Grippers bolt to the end of a robot arm through this piece, which closes the last joint's sleeve. The sleeve is 80 mm across with a 62 mm bore, and has six M3 threads 7 mm deep on a 72 mm circle, the first at 30°, and a 3 mm dowel on that circle at 0°, standing 4 mm proud. Inside it, the heads of eight M4 screws, 45 mm across in all, end only 0.5 mm below its end face. The outer side must follow ISO 9409-1-50-4-M6: a 63 h8 boss, a 31.5 H7 recess 6 mm deep, four M6 on a 50 mm circle at 45°, and a 6 mm dowel hole on it at 0°. A gripper of 2.2 kg with a 5 kg part bends it with about 9 N m. Indoors, 150 a year; tools are changed now and then.

The standard settles the outer face, so what is left is to keep the flange short, because its length adds to the arm's lever. It is turned from 6061-T6, with the holes made on the mill. Turning boss, recess and spigot about one axis keeps the tool true to the joint.

It is 10 mm thick: the 6 mm recess plus a 4 mm floor that closes the sleeve. The M6 threads run through all 10 mm, enough in aluminium for tools that are changed.

Round the boss, which stands 6 mm high, the rim is 4 mm thick and 80 mm across. Six countersunk M3 screws hold it there, flush. The 9 N m adds only about 83 N to the most loaded one.

A 1.5 mm spigot, 61.96 mm across, centres the flange in the sleeve. It is a ring, 58 mm inside, as a solid one would hit the screw heads in the sleeve by 1 mm. The 3 mm dowel enters a 3.05 mm hole, so the tool's dowel always points the same way.

The part in FreeCAD (millimetres):

```python
"""Tool flange."""

import math
import FreeCAD as App
import Part
from FreeCAD import Vector

LEAD = 0.5  # lead-in chamfer of bores and spigots
PLAY = 0.04  # of pilots and bonded seats, taken off the shaft or added to the bore
LINK_SLIP = 0.05  # of a dowel in the links and the tool flange, where both patterns are reamed on the mill
CLEAR = {2.5: 2.9, 3: 3.4, 4: 4.5, 5: 5.5, 6: 6.6, 8: 9, 10: 11}
SINK = {3: 6.72, 4: 8.96, 5: 11.2, 6: 13.44, 8: 17.92}  # heads of ISO 10642
TOOL_FACE = 170
ROLL_X = 89

SLEEVE_D = 80
SLEEVE_END = 71
SLEEVE_ROOM = 62
SLEEVE_PCD = 72
SLEEVE_SCREWS = 6
SLEEVE_PIN_HOLE = 3 + LINK_SLIP

TOOL_T = TOOL_FACE - ROLL_X - SLEEVE_END
TOOL_PCD = 50
TOOL_BOSS = 63
TOOL_BOSS_H = 6
TOOL_RECESS = 31.5
TOOL_RECESS_DEPTH = 6
TOOL_DOWEL_D = 6
TOOL_SPIGOT = 1.5
TOOL_RELIEF = 58


def polar(radius, angle):
    return radius * math.cos(math.radians(angle)), radius * math.sin(math.radians(angle))


def circle_of(pcd, count, start=0):
    """The places of a bolt circle."""
    return [polar(pcd / 2, start + 360 * k / count) for k in range(count)]


def half_section(points):
    """The face of a turned piece: corners as (diameter, z), or (diameter, z, chamfer)."""
    corners = [Vector(d / 2, 0, z) for d, z in chamfered(points)]
    return Part.Face(Part.makePolygon(corners + corners[:1]))


def chamfered(points):
    """A half section with each of its chamfers as two corners."""
    out = []
    for before, p, after in zip([points[-1], *points], points, [*points[1:], points[0]]):
        for q in (before, after) if len(p) > 2 else ():
            share = p[2] / math.hypot((q[0] - p[0]) / 2, q[1] - p[1])
            out.append((p[0] + (q[0] - p[0]) * share, p[1] + (q[1] - p[1]) * share))
        out += [p] * (len(p) == 2)
    return out


def bore(d, z0, z1, places):
    """Cylinders to cut away, between the heights z0 and z1."""
    return [Part.makeCylinder(d / 2, abs(z1 - z0), Vector(x, y, min(z0, z1))) for x, y in places]


def countersunk(m, z, depth, places):
    """Holes for countersunk screws, down from the face z."""
    top = SINK[m]
    h = (top - CLEAR[m]) / 2
    heads = [Part.makeCone(CLEAR[m] / 2, top / 2, h, Vector(x, y, z - h)) for x, y in places]
    return heads + bore(CLEAR[m], z, z - depth, places)


SLEEVE_HOLES = circle_of(SLEEVE_PCD, SLEEVE_SCREWS, 30)
TOOL_HOLES = circle_of(TOOL_PCD, 4, 45)
TOOL_DOWEL, SLEEVE_PIN = [(TOOL_PCD / 2, 0)], [(SLEEVE_PCD / 2, 0)]

rim = TOOL_T - TOOL_BOSS_H


def tool_flange_section():
    spigot, boss = SLEEVE_ROOM - PLAY, TOOL_BOSS - PLAY / 2
    return [(0, 0), (TOOL_RELIEF, 0), (TOOL_RELIEF, -TOOL_SPIGOT), (spigot, -TOOL_SPIGOT, LEAD), (spigot, 0),
            (SLEEVE_D, 0, LEAD), (SLEEVE_D, rim, 0.3), (boss, rim), (boss, TOOL_T, LEAD),
            (TOOL_RECESS, TOOL_T, LEAD), (TOOL_RECESS, TOOL_T - TOOL_RECESS_DEPTH), (0, TOOL_T - TOOL_RECESS_DEPTH)]


flange = half_section(tool_flange_section()).revolve(Vector(0, 0, 0), Vector(0, 0, 1), 360)
holes = bore(6, 0, TOOL_T, TOOL_HOLES)
holes += bore(TOOL_DOWEL_D, 0, TOOL_T, TOOL_DOWEL)
holes += countersunk(3, rim, rim, SLEEVE_HOLES)
holes += bore(SLEEVE_PIN_HOLE, 0, rim, SLEEVE_PIN)

result = flange.cut(holes).removeSplitter()
Part.show(result)
```
